Background: a robot's deck is a sheet tray, and two rails above it carry the arm. This part holds a rail at its height over the tray.

- The tray's upper face is the datum; the rail's underside is 26 mm above it. The rail is 12 mm wide.
- One long M5 screw passes through rail, part and tray into the frame, and clamps them all.
- With the arm stretched out sideways, one of these parts takes up to about 400 N, besides the screw's clamping force of around 5 kN.
- In front, the tray's bend starts 6.0 mm from the screw's axis. Toward the robot's middle, a circuit board comes within 8 mm of it.
- 30 a year, under a lid, in some dust.

This is a spacer under compression, so plain bar will do: 12 mm square 6061-T6, sawn to 26 mm and drilled through at 5.5 mm for the M5 screw.

Twelve millimetres is the most that fits. Half of it is 6 mm, which just stays on the tray's flat in front of the screw, and it clears the circuit board by 2 mm. It also matches the rail's width, so the rail bears on the whole end.

Hole and square leave 144 - 24 = 120 mm² of section. The screw's 5 kN and the arm's 400 N together give 45 MPa, far below the alloy's yield. A square end also stands better against tilting than a round one of the same width. The bar is tumbled to take off the saw's burrs.

CAD program (FreeCAD, mm):

```python
"""Upper post."""

import FreeCAD as App
import Part
from FreeCAD import Vector

CLEAR = {2: 2.4, 2.5: 2.9, 3: 3.4, 4: 4.5, 5: 5.5, 6: 6.6}
POST = 12
SHEET = 2
FLOOR_Z = 131
DECK_Z = FLOOR_Z + SHEET
RAIL_Z = 159

length = RAIL_Z - DECK_Z

block = Part.makeBox(POST, POST, length, Vector(-POST / 2, -POST / 2, 0))
hole = Part.makeCylinder(CLEAR[5] / 2, length)

result = block.cut(hole)
Part.show(result)
```
